Each jaw of a bag gripper swings on one shaft, through about 48 degrees, every nine seconds. Please design it. y = 0 is its middle.

It turns in two self-aligning bearing blocks, 20 mm bore and 24 wide, centred at y = ±282. An air cylinder pushes with 1,180 N on a lever at y = -222, 84 mm from the axis, which makes 99 N m. Two arm plates at y = ±250 carry the rake under the bag, whose tips are 368 mm from the axis. Both ends of the rake should stay level within 2 mm. Lever and arms are steel plates, bored to suit your shaft and fixed to it for good.

Dusty hall. 2,000 a year, two per gripper.

Twist decides the diameter, not strength. Half the torque, 50 N m, has to travel 472 mm from the lever to the far arm. A 20 mm shaft, the size of the bearings, would wind up by about 1.1 degrees and drop the far tips by 7 mm. At 30 mm it is 0.21 degrees, or 1.4 mm.

So the shaft is 30 mm bright bar with a 20 mm journal turned on each end. The bar needs no machining between them. S235 welds well to the plates, and the cylinder's push bends it to only about 24 MPa.

The shoulders stand at y = ±269.5, half a millimetre from each block, which locates the jaw without pinching it. The journals are 19.95 mm and run 2 mm past the blocks, 592 mm over all.

The model, in build123d:

```python
"""Jaw shaft, drawn along Z: z here is the brief's y, with 0 at the middle."""

import math
from typing import NamedTuple
from build123d import *

Z = Vector(0, 0, 1)
PITCH = {3: 0.5, 4: 0.7, 5: 0.8, 6: 1, 8: 1.25, 10: 1.5, 12: 1.75, 16: 2, 24: 3}


class Holes(NamedTuple):
    """Drilled holes under a face; with a thread depth, d is the thread's size."""
    face: Plane
    at: list
    d: float
    depth: float
    thread: float = 0
    reamed: bool = False
    point: float = 0  # the length of the drill's point, where it is drawn
    fine: float = 0  # the pitch of a fine thread

    @property
    def pitch(self):
        return self.fine or PITCH[self.d]


class Turned(NamedTuple):
    """A round piece along Z: steps (diameter, z where it ends) or cones (diameter, diameter, z)."""
    outside: list
    inside: list = []
    start: float = 0
    edge: float = 0.5

    @property
    def end(self):
        return self.outside[-1][-1]


LEAD_IN = 0.6
JAW_SHAFT = Turned([(19.95, -269.5), (30, 269.5), (19.95, 296)], start=-296)


def outline(points):
    """A face in XY through corners (x, y) or (x, y, radius)."""
    bends = []
    for before, here, after in zip(points[-1:] + points[:-1], points, points[1:] + points[:1]):
        corner = Vector(*here[:2])
        if len(here) == 2:
            bends.append([corner])
            continue
        a, b = ((Vector(*p[:2]) - corner).normalized() for p in (before, after))
        half = math.acos(a.dot(b)) / 2
        leg, rise = here[2] / math.tan(half), here[2] / math.sin(half) - here[2]
        bends.append([corner + a * leg, corner + (a + b).normalized() * rise, corner + b * leg])
    edges = []
    for bend, following in zip(bends, bends[1:] + bends[:1]):
        edges += [Edge.make_three_point_arc(*bend)] if len(bend) == 3 else []
        edges.append(Edge.make_line(bend[-1], following[0]))
    face = Face(Wire(edges))
    return face if face.normal_at().Z > 0 else -face


def oblong(w, h, r=0, x=0, y=0):
    return outline([(x + u * w / 2, y + v * h / 2, r)[:3 if r else 2] for u, v in ((-1, -1), (1, -1), (1, 1), (-1, 1))])


def disc(d, x=0, y=0):
    return Face(Wire.make_circle(d / 2, Plane((x, y, 0))))


def prism(sketch, z0, z1, face=Plane.XY, round0=0, round1=0, draft=0):
    """The sketch drawn from z0 to z1 above face, its two rims rounded."""
    start, rise = Pos(0, 0, z0) * sketch, Z * (z1 - z0)
    solid = Solid.extrude_taper(start, rise, draft) if draft else Solid.extrude(start, rise)
    for z, radius in ((z0, round0), (z1, round1)):
        if radius:
            solid = solid.fillet(radius, solid.edges().filter_by_position(Axis.Z, z - 0.01, z + 0.01))
    return face.location * solid


def rod(d, z0, z1, face=Plane.XY, at=(0, 0), round0=0, round1=0):
    return prism(disc(d, *at), z0, z1, face, round0, round1)


def spun(points, face=Plane.XY):
    """The section (radius, height) revolved about the normal of face."""
    return face.location * Solid.revolve(Plane.XZ * outline(points), 360, Axis.Z)


def cut(*tools):
    add(list(tools), mode=Mode.SUBTRACT)


def machine(*features):
    """Cuts holes and pockets into the part that is being built."""
    for f in features:
        if isinstance(f, Holes) and f.thread:
            core = (f.d - f.pitch) / 2
            tool = spun([(0, 0), (f.d / 2, 0), (f.d / 2, -f.thread), (core, -f.thread), (core, -f.depth), (0, -f.depth)])
        elif isinstance(f, Holes):
            tool = spun([(0, 0), (f.d / 2, 0), (f.d / 2, -f.depth), (0, -f.depth - f.point)]) if f.point else rod(f.d, -f.depth, 0)
        elif isinstance(f.size, tuple):
            tool = prism(oblong(*f.size), 0, f.high)
        elif f.island:
            tool = rod(f.size, 0, f.high) - rod(f.island, 0, f.high)
        elif f.fit:
            r = f.size / 2
            tool = spun([(0, 0), (r, 0), (r, f.high - LEAD_IN), (r + LEAD_IN, f.high), (0, f.high)])
        else:
            tool = rod(f.size, 0, f.high)
        cut(*(f.face.location * Pos(*at) * tool for at in f.at))


def flank(steps, start, edge, side):
    """The corners (radius, z) of a round piece's outside (side 1) or bore (side -1), its standing edges chamfered."""
    points, z0 = [], start
    for k, (*ds, z1) in enumerate(steps):
        r0, r1 = ds[0] / 2, ds[-1] / 2
        rise = side * (r0 - steps[k - 1][-2] / 2) if k else 9
        fall = side * (r1 - steps[k + 1][0] / 2) if k + 1 < len(steps) else 9
        points += [(r0 - side * edge, z0), (r0, z0 + edge)] if rise > 2.5 * edge and r0 == r1 else [(r0, z0)]
        points += [(r1, z1 - edge), (r1 - side * edge, z1)] if fall > 2.5 * edge and r0 == r1 else [(r1, z1)]
        z0 = z1
    return [p for p, q in zip(points, [None] + points) if p != q]


def half_section(t):
    bore = flank(t.inside, t.start, t.edge, -1) or [(0, t.start), (0, t.end)]
    return Plane.XZ * outline(flank(t.outside, t.start, t.edge, 1) + bore[::-1])


def turned(sizes, *features):
    with BuildPart() as part:
        revolve(half_section(sizes), Axis.Z)
        machine(*features)
    return part.part


result = turned(JAW_SHAFT)
```
